Back half of a toy robot's torso, the chassis for its parts. Datum: torso middle; y backward, z up; places are (x, z).

- Chest half: seam y = 0, corners (±36, −51.5), (±63, 1.5), (±41, 48.5), radius 14. Its lip, 0.95 thick along the inside of the wall, reaches y = 1.5. Its bosses end at y = −18: (±23.1, 41.7), (±44, 11.5), (±35, −36).
- Shoulder hubs, z = 30: 19 diameter at x = 31.6, 14 at 42.6. Each has a stop lug at 10.4 mm radius, 290 N. Outside it sits the arm's ball, 38 diameter at x = 65, on a neck of 26 diameter from x = 44.
- Neck groove: 32 diameter, z = 45.2 to 47.8. Waist groove: 48, z = −50.8 to −48.2; screw (11, −41.9), y = 17. A key 4 wide at x = 0 fills the neck's groove to y = 18 and the waist's to y = 26.5.
- Servo cradle, y = 8: (0, 40), (±26, 11.5).
- Board, y = 15.7: (±33.5, −25.5), (±33.5, 1).
- Speaker: 28 diameter, (0, 22.5); clamp screws x = ±19.5.
- Cell: 52 × 34.5 × 10.3 at (3.5, −20), removable from behind; cover screw (0, 3), M2.5, in a brass insert of 3.5 diameter, 4 long, pressed in hot. The cell's plug, 5.8 × 14.9, stands on the board at (−26.5, −13.5) and reaches y = 25.5.
- USB-C (37.5, −12.5), switch (−37.5, −12.5), lamp (40.5, −0.5).
- Depth: at most to y = 36.
- 30,000 yearly.

Servo cradle, board, speaker and cell all fasten to this half, so their places come from one moulding. I make it in ABS with 2 mm walls and draw it along y. The journals and the bosses for cradle and board open toward the seam.

Half-round journals in upright ribs take the hubs. The ribs that meet the hubs' lugs run into the outer journal rib and the back wall, which spreads the 290 N.

The cell lies in a bay sunk from outside, with its floor at y = 19.9. Behind the 10.3 mm cell and under a 1.8 mm cover, 2 mm stays free for padding and swelling. Two windows in the bay's lower wall catch the cover's tabs. A seat above takes a threaded insert for its screw. The insert's hole is 3.2 mm at its mouth and 3.12 at 4 mm depth, so the hot insert of 3.5 sinks at least 0.15 mm into the plastic all round. In a hole of its own 3.5 mm, which the draft narrows only to 3.42, it would hardly grip and could let the cover pull off.

The six chest screws sit in deep wells, which pass the board and reach y = −18, where the chest's bosses end. Wells round the USB socket and the switch bring the back wall in to them. Slots let the speaker sound through.

The part in build123d (millimetres):

```python
"""Torso rear."""

import math
from functools import cache
from build123d import *

X, Y, Z = Vector(1, 0, 0), Vector(0, 1, 0), Vector(0, 0, 1)
ORIGIN = Vector(0, 0, 0)
FRONT, REAR = -1, 1
LEFT, RIGHT = 1, -1
WALL = 2.0
RIB = 1.6
DRAFT, RIB_DRAFT, FIT_DRAFT, SKIN_DRAFT = 1.0, 0.8, 0.6, 1.5
PLAY = 0.15  # a side, in journals and seats
GAP = 0.3  # between shells that pass each other
LIP_HIGH, LIP_THICK = 1.5, 0.95
PANEL_PROUD = 0.4
LEAD_IN = 0.4
PILOT_D = 2.15
CLEAR_D = 2.9
BOSS_D = 5.5
WELL_D, WELL_BORE, WELL_FLOOR, SPIGOT = 8.2, 5.6, 1.8, 0.8
SERVO_WIDE = 12.0
CUP_D = 19.0
HIP_Z = 47.0
PELVIS_TOP = 19.0
WAIST_RING_HIGH = 13.0
WAIST_RECESS = 0.6
WAIST_TAB = (11.0, 17.0, -41.9)
WAIST_R, WAIST_BAND, WAIST_GROOVE_R, WAIST_FLANGE_R = 28.5, 5.8, 24.0, 27.0
WAIST_Z = HIP_Z + PELVIS_TOP + WAIST_RING_HIGH - WAIST_RECESS
COLLAR_GROOVE, COLLAR_FLANGE, COLLAR_KEY = 2.6, 1.8, 4.0
TORSO_Z = 135.0
TORSO_CORNERS = [(36.0, -51.5), (63.0, 1.5), (41.0, 48.5)]
TORSO_CORNER_R, TORSO_EDGE_R = 14.0, 4.0
TORSO_DEPTH = {FRONT: 40.5, REAR: 34.0}
TORSO_BEVEL = {FRONT: 9.5, REAR: 8.0}
TORSO_TOP = TORSO_CORNERS[2][1]
SIDE_PANEL = (34.0, -25.0, 13.0)  # on the lower flanks: height, from, to
TORSO_SCREWS = [(s * x, z, deep) for x, z, deep in ((23.1, 41.7, 15.0), (44, 11.5, 20.5), (35, -36, 17.5)) for s in (LEFT, RIGHT)]  # x, z, depth of the pilot
TORSO_SEAT = -18.0
MAIN_BOARD_Y = 15.7  # its rear face
MAIN_SCREWS = [(33.5, -25.5), (-33.5, -25.5), (33.5, 1), (-33.5, 1)]
USB_AT, SWITCH_AT = (37.5, -12.5), (-37.5, -12.5)
USB_HIGH = 9.3
USB_HOLE = (3.6, 9.4)
PORT_WELL = (8.5, 14.0)
SWITCH_LEVER = (2.0, 12.0)
SWITCH_TRAVEL = 2.0
SWITCH_WELL_Y = 28.2
LAMP_AT = (40.5, -0.5)
LAMP_D = 3.0
CELL = (52.0, 10.3, 34.5)  # lithium polymer 103450 with its protection board and tape
BAY, BAY_Z, BAY_FLOOR, BAY_SIDE, COVER_THICK = (60.6, 35.5), -20.0, 19.9, 1.8, 1.8
COVER_SCREW, COVER_SEAT, COVER_TABS, COVER_TAB = (0, 3.0), 30.0, (18, -18), (8.0, 1.8)
CAPTIVE_NECK = (1.9, 5.0)
INSERT_HOLE_D = 3.2  # 0.3 less than the brass that is pressed in hot
INSERT_LONG = 4.0
INSERT_WELL_D = 5.0
INSERT_Y = COVER_SEAT + WELL_FLOOR - CAPTIVE_NECK[1]
CELL_X, CELL_RIBS, CELL_PLUG_WINDOW = 3.5, 16.0, (6.6, 15.8)  # the cell's plug stands beside it in the bay, and is pushed home before the cell is laid in
SPEAKER_D = 28.0
SPEAKER_RIM = 2.5
SPEAKER_Z = 22.5
SPEAKER_SCREW_X = 19.5
SPEAKER_CLAMP_HIGH = 4.0
SPEAKER_SLOTS = [(-8, 12), (-4, 18), (0, 20), (4, 18), (8, 12)]  # height and length
CRADLE_Y, CRADLE_SCREWS = SERVO_WIDE / 2, [(0, 40), (26, 11.5), (-26, 11.5)]  # the first holds the neck collar too
JOURNALS, JOURNAL_DOWN = [(30.6, 32.6), (41.5, 43.7)], {FRONT: 13.0, REAR: 16.0}  # ribs that carry the shoulder hub
PITCH_RANGE, STOP_BEYOND = (-30, 120), 5
PLUGS = {"left shoulder": (12.5, 0.5), "right shoulder": (-12.5, 0.5), "left elbow": (23.5, 0.5), "right elbow": (-23.5, 0.5),
         "face": (0, 0.5), "keys": (12, -25.5), "speaker": (6.7, -7.5), "cell": (-26.5, -13.5)}
NECK_Z = TORSO_Z + TORSO_TOP - 0.7
NECK_R = 25.0
NECK_BAND = 8.0
NECK_FOOT_R, NECK_FOOT_FLANGE_R = 16.0, 18.5
NECK_JOURNAL_R = 23.6
NECK_JOURNAL = 4.0
NECK_FLANGE_R = 26.0
SHOULDER_X, SHOULDER_Z = 65.0, 165.0
BALL_R = 19.0
BALL_NECK_R = 13.0
HUB_FROM = 27.2
HUB_SHAFT_D = 14.0
HUB_FLANGE_D = 17.0
HUB_LUG_R, HUB_LUG_WIDE, HUB_LUG_FROM = 11.7, 8.0, 36.2


def slope(degrees):
    return math.tan(math.radians(degrees))


def both_sides(half):
    """An outline from its +x half."""
    return [*half, *((-x, *rest) for x, *rest in reversed(half))]


def upright(y):
    """The plane at y on which a sketch's (x, y) is (x, z); it faces the front."""
    return Plane.XZ.offset(-y)


def rod(at, way, long, d, draft=0.0):
    """A cylinder of diameter d at its start; with draft it widens along the way."""
    plane = Plane(origin=at, z_dir=way)
    return Solid.make_cone(d / 2, d / 2 + long * slope(draft), long, plane) if draft else Solid.make_cylinder(d / 2, long, plane)


def slab(xs, ys, zs, way=None, draft=FIT_DRAFT):
    """A box; with a way, it has these sizes where it starts and widens along the way."""
    spans = [sorted(span) for span in (xs, ys, zs)]
    if way is None:
        return Solid.make_box(*(b - a for a, b in spans), Plane([a for a, _ in spans]))
    k = max(range(3), key=lambda i: abs(tuple(way)[i]))
    start, end = spans[k][::round(tuple(way)[k])]
    (u0, u1), (v0, v1) = spans[:k] + spans[k + 1:]
    ends = []
    for at, more in ((start, 0), (end, abs(end - start) * slope(draft))):
        corners = [[u0 - more, v0 - more], [u1 + more, v0 - more], [u1 + more, v1 + more], [u0 - more, v1 + more]]
        ends.append(Wire.make_polygon([(*c[:k], at, *c[k:]) for c in corners]))
    return Solid.make_loft(ends, ruled=True)


def about(middle, size):
    return middle - size / 2, middle + size / 2


def outline(points, radius=0.0, more=0.0):
    """A polygon; a third number on a point rounds that corner, radius rounds all; more offsets it."""
    with BuildSketch() as sketch:
        Polygon(*(p[:2] for p in points), align=None)
        for p in points:
            if len(p) > 2 or radius:
                fillet(sketch.vertices().sort_by_distance((*p[:2], 0))[0], p[2] if len(p) > 2 else radius)
        if more:
            offset(amount=more)
    face = sketch.face()
    return face if face.normal_at().Z > 0 else -face


def turned(profile):
    """A profile of (radius, z) or (radius, z, corner radius), revolved about z."""
    with BuildPart() as part:
        revolve(Plane.XZ * outline(profile), Axis.Z)
    return part.solid()


def prism(face, plane, long, draft=0.0):
    """A face raised along the plane's normal; with draft it narrows."""
    with BuildPart() as part:
        extrude(plane * face, long, dir=plane.z_dir, taper=draft)
    return part.solid()


def seat(steps, more=PLAY):
    """Room for a collar about z, given as steps of (radius, from, to), between two shells that meet at y = 0; its shoulders open toward the seam by the draft."""
    with BuildPart() as part:
        for r, z0, z1 in steps:
            reach, opens = r + 1, (r + 1) * slope(FIT_DRAFT)
            lens = outline([(-reach, z0), (0, z0 - opens), (reach, z0), (reach, z1), (0, z1 + opens), (-reach, z1)])
            add(rod(Z * (z0 - 1), Z, z1 - z0 + 2, 2 * (r + more)) & prism(lens, Plane.YZ.offset(-reach), 2 * reach))
    return part.solid()


def boss(at, way, long=45.0):
    """A screw boss from its tip to the wall."""
    return rod(at, way, long, BOSS_D, RIB_DRAFT)


def pilot(at, way, deep, d=PILOT_D):
    """A thread-forming screw's hole, with its lead-in."""
    return Plane(origin=at, z_dir=way) * turned([(0, 0), (d / 2 + LEAD_IN, 0), (d / 2, LEAD_IN), (d / 2 - deep * slope(RIB_DRAFT), deep), (0, deep)])


def well(at, way, long, spigot=SPIGOT, draft=RIB_DRAFT):
    """The column that meets a boss at that point; way leads back to the screw's head."""
    return rod(Vector(at) - way * spigot, way, long + spigot, WELL_D, draft)


def well_bore(at, way, long=70.0, spigot=SPIGOT):
    """Room for the boss's tip, the screw's shank, and its head and driver."""
    socket = [(0, -spigot), (BOSS_D / 2 + PLAY + LEAD_IN / 2, -spigot), (BOSS_D / 2 + PLAY, LEAD_IN - spigot), (BOSS_D / 2 + PLAY, 0)] if spigot else [(0, 0)]
    shank = [(CLEAR_D / 2, 0), (CLEAR_D / 2, WELL_FLOOR), (WELL_BORE / 2, WELL_FLOOR), (WELL_BORE / 2 + long * slope(RIB_DRAFT), long), (0, long)]
    return Plane(origin=at, z_dir=way) * turned(socket + shank)


def on_side(piece, side):
    return piece if side == LEFT else piece.mirror(Plane.YZ)


ALONG_Y = Plane(origin=ORIGIN, x_dir=X, z_dir=Y)
SIDEWAYS = Plane(origin=ORIGIN, x_dir=Z, z_dir=X)  # lays a seat made about z along x; its seam stays at y = 0
WAIST_STEPS = [(WAIST_R, 0, WAIST_BAND), (WAIST_GROOVE_R, WAIST_BAND, WAIST_BAND + COLLAR_GROOVE),
               (WAIST_FLANGE_R, WAIST_BAND + COLLAR_GROOVE, WAIST_BAND + COLLAR_GROOVE + COLLAR_FLANGE)]


def collar_key(steps, more=0.0):
    """The two ribs in a collar's groove that keep it from turning between the shells."""
    rear = slab(about(0, COLLAR_KEY + more), (0, min(steps[0][0], steps[2][0]) - 0.5 + more), steps[1][1:], -Y)
    return rear + rear.mirror(Plane.XZ)


def hexagon(more=0.0):
    return outline(both_sides(TORSO_CORNERS), TORSO_CORNER_R, more)


def half_plane(side):
    """The seam of a front or rear shell; it faces that way, and a sketch's y on it is z."""
    return Plane(origin=ORIGIN, x_dir=X * -side, z_dir=Y * side)


def torso_body(side, wall):
    with BuildPart() as part:
        add(prism(hexagon(-wall), half_plane(side), TORSO_DEPTH[side] - wall, SKIN_DRAFT))
        chamfer(part.faces().sort_by(Axis.Y)[-(side == REAR)].edges(), TORSO_BEVEL[side] - 0.6 * wall)
        across = [e for e in part.edges() if abs(e.center().Y) > 10 and e.bounding_box().size.Y < 0.01]
        fillet(across, TORSO_EDGE_R - wall)
    return part.solid()


NECK_FLANGE_Z = NECK_BAND + NECK_JOURNAL
NECK_STEPS = [(NECK_FOOT_FLANGE_R, -COLLAR_GROOVE - COLLAR_FLANGE, -COLLAR_GROOVE), (NECK_FOOT_R, -COLLAR_GROOVE, 0), (NECK_R, 0, NECK_BAND),
              (NECK_JOURNAL_R, NECK_BAND, NECK_FLANGE_Z), (NECK_FLANGE_R, NECK_FLANGE_Z, NECK_FLANGE_Z + COLLAR_FLANGE)]
SHOULDER_UP = SHOULDER_Z - TORSO_Z


def shoulder_seat(side):
    """Room for the hub and the ball in the torso's flank."""
    (_, inner), (outer, end) = JOURNALS
    steps = [(CUP_D / 2, HUB_FROM, inner + 1), (HUB_FLANGE_D / 2 + PLAY, inner + 1, outer - 0.15), (HUB_SHAFT_D / 2, outer - 0.15, end),
             (BALL_NECK_R + PLAY, end, SHOULDER_X)]
    return on_side(SIDEWAYS.shift_origin((0, 0, SHOULDER_UP)) * (seat(steps) + Pos(0, 0, SHOULDER_X) * Solid.make_sphere(BALL_R + GAP)), side)


@cache
def torso_seats():
    collars = [Pos(0, 0, z - TORSO_Z) * (seat(steps) + collar_key(steps, PLAY)) for z, steps in ((NECK_Z, NECK_STEPS[:3]), (WAIST_Z, WAIST_STEPS))]
    return [*collars, shoulder_seat(LEFT), shoulder_seat(RIGHT)]


def flank_panel(side):
    """The outline of the panel on a lower flank, as a prism through the wall."""
    (x0, z0), (x1, z1), _ = TORSO_CORNERS
    high, y0, y1 = SIDE_PANEL
    flank = Plane(origin=((x0 + x1) / 2, 0, (z0 + z1) / 2 - 1), x_dir=Y, z_dir=(z1 - z0, 0, x0 - x1))
    panel = outline([(y0, 0.5 - high / 2, 5), (0, -high / 2), (y1, 0.3 - high / 2, 5), (y1, high / 2 - 0.3, 5), (0, high / 2), (y0, high / 2 - 0.5, 5)])
    return on_side(prism(panel, flank.offset(-1.5), 3), side)


def torso_shell(side, ribs):
    """A half of the torso, with what stands in its room, its lip or rebate, and the seats of neck, waist and shoulders."""
    back, deep = Y * side, side * TORSO_DEPTH[side]
    neck_low, waist_high = NECK_Z - TORSO_Z - COLLAR_GROOVE - 0.1, WAIST_Z - TORSO_Z + WAIST_BAND + COLLAR_GROOVE + 0.1
    with BuildPart() as room:
        add(torso_body(side, WALL))
        add([slab((s * a, s * b), (0, deep), (SHOULDER_UP - JOURNAL_DOWN[side], TORSO_TOP), back) for s in (LEFT, RIGHT) for a, b in JOURNALS], mode=Mode.SUBTRACT)
        add(slab(about(0, 2 * NECK_FOOT_FLANGE_R + 2), (0, deep), (neck_low, TORSO_TOP), back), mode=Mode.SUBTRACT)
        add(slab(about(0, 2 * WAIST_FLANGE_R + 2), (0, deep), (-TORSO_Z, waist_high), back), mode=Mode.SUBTRACT)
        for rib in ribs:
            add(rib, mode=Mode.SUBTRACT)
    with BuildPart() as part:
        add(torso_body(side, 0))
        add([flank_panel(s) & torso_body(side, -PANEL_PROUD) for s in (LEFT, RIGHT)])
        add(room.part, mode=Mode.SUBTRACT)
        if side == FRONT:
            add(prism(hexagon(LIP_THICK - WALL) - hexagon(-WALL), upright(LIP_HIGH), LIP_HIGH))
        else:
            add(prism(hexagon(LIP_THICK - WALL + 0.1) - hexagon(-WALL - 0.1), upright(LIP_HIGH + 0.2), LIP_HIGH + 0.2), mode=Mode.SUBTRACT)
        add(torso_seats(), mode=Mode.SUBTRACT)
    return part.part


BACK = TORSO_DEPTH[REAR]
SPEAKER_Y = BACK - WALL - 1
PORTS = [(USB_AT, MAIN_BOARD_Y + USB_HIGH), (SWITCH_AT, SWITCH_WELL_Y)]


def port_well(at, floor, wall):
    return slab(about(at[0], PORT_WELL[0] + 2 * wall), (floor - wall, BACK + 1), about(at[1], PORT_WELL[1] + 2 * wall), Y, DRAFT)


def bay(wall=0.0, side_wall=0.0):
    return slab(about(0, BAY[0] + 2 * side_wall), (BAY_FLOOR - wall, BACK + 1), about(BAY_Z, BAY[1] + 2 * wall), Y)


def pitch_stop(side, up):
    """The rib that the hub's lug meets, a little beyond the servo's range."""
    end = (PITCH_RANGE[1] - PITCH_RANGE[0]) / 2 + STOP_BEYOND
    rib = slab((side * HUB_LUG_FROM, side * JOURNALS[1][1]), (0, BACK), (up * (HUB_FLANGE_D / 2 + 0.5), up * HUB_LUG_R), Y)
    lug = Rot(-up * end, 0, 0) * slab(about(0, 2 * SHOULDER_X), (-2 * HUB_LUG_R, 0), about(0, HUB_LUG_WIDE + 0.1))
    return Pos(0, 0, SHOULDER_UP) * (rib - lug)


def cover_slots():
    """Windows in the bay's lower wall, for the cover's tabs."""
    low = BAY_Z - BAY[1] / 2
    return [slab(about(x, COVER_TAB[0] + 0.6), (BAY_FLOOR - 3, BACK - COVER_THICK + 0.1), (low - 2.2, low + 0.3), -Y) for x in COVER_TABS]


ribs = [slab(about(x, WELL_D - 1), (0, BACK), (z + 2, TORSO_TOP), Y) for x, z, _ in TORSO_SCREWS[:2]]
ribs += [pitch_stop(s, up) for s in (LEFT, RIGHT) for up in (1, -1)]
ribs += [rod((x + math.copysign(2.5, x), 2, z - 1.2), Y, BACK, WELL_D - 1, SKIN_DRAFT) for x, z, _ in TORSO_SCREWS[4:]]
ribs += [bay(RIB + 0.2, BAY_SIDE), rod((COVER_SCREW[0], COVER_SEAT - RIB, COVER_SCREW[1]), Y, 6, WELL_D + 2 * RIB, DRAFT)]
ribs += [rod((COVER_SCREW[0], BAY_FLOOR, COVER_SCREW[1]), Y, BACK, WELL_D, RIB_DRAFT), boss(WAIST_TAB, Y), *(port_well(at, floor, RIB) for at, floor in PORTS)]
ribs += [boss((x, MAIN_BOARD_Y, z), Y) for x, z in MAIN_SCREWS] + [boss((x, CRADLE_Y + WALL, z), Y) for x, z in CRADLE_SCREWS]
ribs += [boss((s * SPEAKER_SCREW_X, SPEAKER_Y - SPEAKER_RIM - SPEAKER_CLAMP_HIGH, SPEAKER_Z), Y) for s in (LEFT, RIGHT)]
ribs += [rod((0, SPEAKER_Y - SPEAKER_RIM + 0.5, SPEAKER_Z), Y, 6, SPEAKER_D + 3, DRAFT)]
with BuildPart() as part:
    add(torso_shell(REAR, ribs))
    inside = torso_body(REAR, WALL / 2) + slab((-60, 60), (TORSO_SEAT - 2, 0), (-60, 60))
    add([well((x, TORSO_SEAT, z), Y, BACK - TORSO_SEAT, draft=RIB_DRAFT if z > SHOULDER_UP else SKIN_DRAFT) & inside for x, z, _ in TORSO_SCREWS])
    add([well_bore((x, TORSO_SEAT, z), Y) for x, z, _ in TORSO_SCREWS], mode=Mode.SUBTRACT)
    add([bay(), *(port_well(at, floor, 0) for at, floor in PORTS)], mode=Mode.SUBTRACT)
    add([slab((CELL_X + s * (CELL[0] / 2 + GAP), s * (BAY[0] / 2 + 0.5)), (BAY_FLOOR - 0.5, BACK - COVER_THICK),
              (BAY_Z + up * CELL_RIBS, BAY_Z + up * (BAY[1] / 2 + 0.5)), -Y) for s in (LEFT, RIGHT) for up in (1, -1)])
    add(cover_slots(), mode=Mode.SUBTRACT)
    add(rod((COVER_SCREW[0], COVER_SEAT, COVER_SCREW[1]), Y, 6, WELL_D + 2 * PLAY, DRAFT), mode=Mode.SUBTRACT)
    add(slab(about(0, WELL_D + 2 * PLAY), (BACK - COVER_THICK, BACK), (BAY_Z, COVER_SCREW[1])), mode=Mode.SUBTRACT)
    mouth = (COVER_SCREW[0], INSERT_Y, COVER_SCREW[1])
    add([rod(mouth, Y, COVER_SEAT - INSERT_Y, INSERT_WELL_D, DRAFT), rod(mouth, -Y, INSERT_LONG + 1.4, INSERT_HOLE_D, -FIT_DRAFT)], mode=Mode.SUBTRACT)
    xs, zs = map(about, PLUGS["cell"], CELL_PLUG_WINDOW)
    add(slab(xs, (BAY_FLOOR - 3, BAY_FLOOR), zs), mode=Mode.SUBTRACT)
    with BuildSketch(upright(BACK)):
        with Locations(USB_AT):
            RectangleRounded(*USB_HOLE, 1.5)
        with Locations(SWITCH_AT):
            Rectangle(SWITCH_LEVER[0] + 1, SWITCH_LEVER[0] + SWITCH_TRAVEL + 1)
        with Locations(LAMP_AT):
            Circle(LAMP_D / 2 + GAP)
        for up, long in SPEAKER_SLOTS:
            with Locations((0, SPEAKER_Z + up)):
                SlotOverall(long, 1.8)
    extrude(amount=BACK - MAIN_BOARD_Y, mode=Mode.SUBTRACT)
    add(ALONG_Y.shift_origin((0, 0, SPEAKER_Z)) * turned([(0, 20), (SPEAKER_D / 2 + PLAY, 20), (SPEAKER_D / 2 + PLAY, SPEAKER_Y), (SPEAKER_D / 2 - 1.5, SPEAKER_Y),
                                                          (SPEAKER_D / 2 - 1.5, BACK - WALL), (0, BACK - WALL)]), mode=Mode.SUBTRACT)
    add([pilot((x, MAIN_BOARD_Y, z), Y, 16) for x, z in MAIN_SCREWS] + [pilot((x, CRADLE_Y + WALL, z), Y, 22.5) for x, z in CRADLE_SCREWS], mode=Mode.SUBTRACT)
    add(pilot(WAIST_TAB, Y, 13.5), mode=Mode.SUBTRACT)
    add([pilot((s * SPEAKER_SCREW_X, SPEAKER_Y - SPEAKER_RIM - SPEAKER_CLAMP_HIGH, SPEAKER_Z), Y, 7.5) for s in (LEFT, RIGHT)], mode=Mode.SUBTRACT)

result = part.part
```
